Under each foot of a walking exoskeleton a sole layer must grip indoor floors, some of them damp. Measure from the point below the ankle, on the foot's centre line. The stiff metal foot plate above is flat underneath. It runs from 95 mm ahead to 75 mm behind and is 112 mm wide, and a boss on its outer side reaches 59 mm from the centre line. The boot's sole runs from 218 mm ahead to 70 mm behind and is 108 mm wide; ahead of the plate it stands on a soft pad that needs carrying. The toes must bend at push-off. A wearer of 100 kg may stand on one foot. No more than 5 mm may be added below the plate. One hundred are needed a year, half for left feet.

Rubber gives the grip on dry floors, and it can also form the flexible front of the foot. So I run one sheet under the whole foot and don't stop it at the plate. Its outline joins the plate's footprint, boss included, to the boot's sole, about 293 x 115 mm in all. Behind, it ends flush with the metal's edge. In front, it carries the toe pad and bends with the toes.

The sheet is 4 mm thick, inside the 5 mm allowed. Its upper face is plain, and it has no holes or bevels. At a hundred a year I cut it by laser from soling sheet with a grooved profile on one face, 4 mm thick over all, and need no mould. The large flat face gives the bond to the plate its area.

On a damp floor a smooth underside would let the foot slide: water under the middle would have over 50 mm to go to the edge. So the underside has grooves 2 mm deep and 3 mm wide, every 10 mm, which run across the foot and are open at both edges. Water under the 7 mm ridges between them has at most 3.5 mm to go, and the grooves have room for a film of 3 x 2 / 10 = 0.6 mm. They leave 2 mm of rubber above them. The sheet bends at the plate's front edge, so I lay the outline on the profile with the middle of a ridge under that edge, where the rubber keeps its 4 mm. The grooves must face the floor on both feet, so a left tread can't be turned over to make a right one. The model is the left tread, and the right ones are cut with the outline mirrored.

The model, in FreeCAD:

```python
"""Tread."""

import math
import FreeCAD as App
import Part
from FreeCAD import Vector


def polar(radius, angle):
    return Vector(radius * math.cos(math.radians(angle)), radius * math.sin(math.radians(angle)), 0)


HIP_HALF = 190
POCKET_R = 7
TONGUE_Z = (-6.9, 2)
LEG_W = 70
FOOT_HALF, FOOT_INSIDE, FOOT_WALL, FOOT_PLATE_Y, HEEL_R, FLANK = 124, 52, 4, (-95, 71), 43, (-42, 200)  # where the flank begins to narrow, and its radius
TREAD_T = 4
TREAD_GROOVE_W, TREAD_GROOVE_DEPTH, TREAD_GROOVE_ROWS = 3, 2, range(-210, 71, 10)  # a ridge lies under the plate's front edge, where the sheet bends
HEEL_CUP_Y = -46
MAT_SOCKET_AT = (48, 49)
SOLE_TOP = 25
WELT = 2
BOOT_HEEL = 68
BOOT_ROWS = [(SOLE_TOP, 216, 52), (41, 214, 51), (54, 199, 48), (63, 170, 44), (71, 134, 41), (82, 101, 39), (97, 72, 38), (112, 56, 38), (127, 50, 39)]  # height, reach forward, half width
LAST = [(0, 1), (-0.64, 0.92), (-0.8, 0.62), (-0.91, 0.43), (-1, 0.27), (-0.7, 0.06), (-0.12, 0), (0.52, 0.07), (1, 0.3), (0.94, 0.43), (0.85, 0.62), (0.64, 0.92)]  # shares: outward, and back from the toe


def tangent(a, b):
    """The straight from one arc (x, y, radius) to the next, and its heading. An arc that turns right has a negative radius."""
    dx, dy = b[0] - a[0], b[1] - a[1]
    heading = math.degrees(math.atan2(dy, dx) - math.asin((b[2] - a[2]) / math.hypot(dx, dy)))
    return on_arc(a, heading), on_arc(b, heading), heading


def on_arc(arc, heading):
    return Vector(arc[0], arc[1], 0) + polar(arc[2], heading - 90)


def grown(arcs, amount):
    return [(x, y, r + amount) for x, y, r in arcs]


def outline(arcs):
    """The closed shape of these arcs and the straights between them, anticlockwise."""
    straights = [tangent(a, b) for a, b in zip(arcs, arcs[1:] + arcs[:1])]
    edges = []
    for arc, (_, arrive, before), (leave, end, after) in zip(arcs, straights[-1:] + straights, straights):
        turn = (after - before) % 360 if arc[2] > 0 else -((before - after) % 360)
        edges.append(Part.Arc(arrive, on_arc(arc, before + turn / 2), leave).toShape())
        edges.append(Part.LineSegment(leave, end).toShape())
    return Part.Face(Part.Wire(edges))


BOSS_X = HIP_HALF + TONGUE_Z[0] - FOOT_HALF
HEEL = (0, FOOT_PLATE_Y[1] - HEEL_R, HEEL_R)
TRAY = [(FLANK[1] - FOOT_INSIDE, *FLANK), (POCKET_R - FOOT_INSIDE, 2 * FOOT_PLATE_Y[0], POCKET_R)]
TRAY = [HEEL, *TRAY, *[(-x, y, r) for x, y, r in TRAY[::-1]]]


def forefoot():
    size = 4 * FOOT_INSIDE
    return Part.makeBox(size, size, TREAD_T, Vector(-size / 2, FOOT_PLATE_Y[0] - size, 0))


def tray_outline():
    boss = [(FOOT_INSIDE + FOOT_WALL + 10, HEEL_CUP_Y, -10), (BOSS_X - 6, 2 - LEG_W / 2, 6), (*MAT_SOCKET_AT, BOSS_X - MAT_SOCKET_AT[0])]
    return outline(grown(TRAY[:4], FOOT_WALL) + boss)


def last(reach, half, inset=0):
    """A level section of the boot."""
    toe, length = inset - reach, BOOT_HEEL + reach - 2 * inset
    curve = Part.BSplineCurve()
    curve.interpolate(Points=[Vector(outward * (half - inset), toe + back * length, 0) for outward, back in LAST], PeriodicFlag=True)
    return Part.Face(Part.Wire([curve.toShape()]))


def sole_outline(inset=-WELT):
    return last(*BOOT_ROWS[0][1:], inset)


def make_tread():
    """Drawn for the left foot, from the point on the floor below the ankle: Z up, toes toward -Y, outer side toward +X. The grooves face the floor, so the right foot takes the mirror image."""
    tray = tray_outline().extrude(Vector(0, 0, TREAD_T)).cut(forefoot())
    sole = sole_outline().extrude(Vector(0, 0, TREAD_T))
    tread = tray.fuse(sole).removeSplitter()
    # Grooves across the foot, open at both edges, let the water out
    grooves = [
        Part.makeBox(4 * FOOT_INSIDE, TREAD_GROOVE_W, TREAD_GROOVE_DEPTH, Vector(-2 * FOOT_INSIDE, y - TREAD_GROOVE_W / 2, 0))
        for y in TREAD_GROOVE_ROWS
    ]
    return tread.cut(grooves)


result = make_tread()
Part.show(result)
```
